Design the stop by which a spray gun's air valve spindle pulls back the paint needle.

The needle is a 3 mm stainless rod with a groove 2.6 mm in diameter and 2 mm wide. It runs through the spindle, whose 4 mm bore opens at a step into a 5.7 mm pocket. With the gun at rest, the groove's middle lies 4.2 mm behind that step. The spindle must travel 1.2 mm before it meets your part. A spring, 5.2 mm outside and 3.6 mm inside, pushes on the rear face with up to 22 N.

In a hard squeeze of the trigger the needle is blocked and the aluminium spindle pushes with 222 N. The needle goes in from behind, with your part on it, through a 6 mm hexagon hole. Nothing may work loose in years of use. 20,000 a year.

Under 222 N from the spindle, less 22 N from the spring, the joint to the needle must hold 200 N. Friction alone is a poor guarantee, so the collar is crimped into the groove. The groove's shoulder has π/4 × (3² − 2.6²) = 1.76 mm², which gives 114 MPa.

The collar is turned from stainless 304, which is ductile enough to crimp. It is 5.5 mm across, which passes the hexagon and leaves 0.1 mm all round in the pocket. The 3.03 mm bore slides onto the needle before crimping.

Its front face must lie 3 mm ahead of the groove's middle to give the 1.2 mm of free travel. I make it 6 mm long with the crimp at mid-length, so it can go on either way round. Against the spindle's step it bears on 7.9 mm², or 28 MPa, which aluminium carries.

The model, in CadQuery:

```python
"""Needle collar."""

import math
import cadquery as cq

COLLAR_D = 5.5
COLLAR_L = 6
COLLAR_BORE = 3.03
CRIMP_D = 2.6
CRIMP_L = 2


def make_tube(inside, outside, length):
    return cq.Workplane("XY").circle(outside / 2).circle(inside / 2).extrude(length)


def make_collar_blank():
    return (
        cq.Workplane("XY")
        .circle(COLLAR_D / 2)
        .extrude(COLLAR_L)
        .edges("%CIRCLE")
        .chamfer(0.2)
        .faces(">Z")
        .workplane()
        .hole(COLLAR_BORE)
    )


start = (COLLAR_L - CRIMP_L) / 2
groove_d = math.sqrt(COLLAR_D ** 2 - COLLAR_BORE ** 2 + CRIMP_D ** 2)

result = (
    make_collar_blank()
    .union(make_tube(CRIMP_D, COLLAR_BORE, CRIMP_L).translate((0, 0, start)))
    .cut(make_tube(groove_d, COLLAR_D, CRIMP_L).translate((0, 0, start)))
)
```
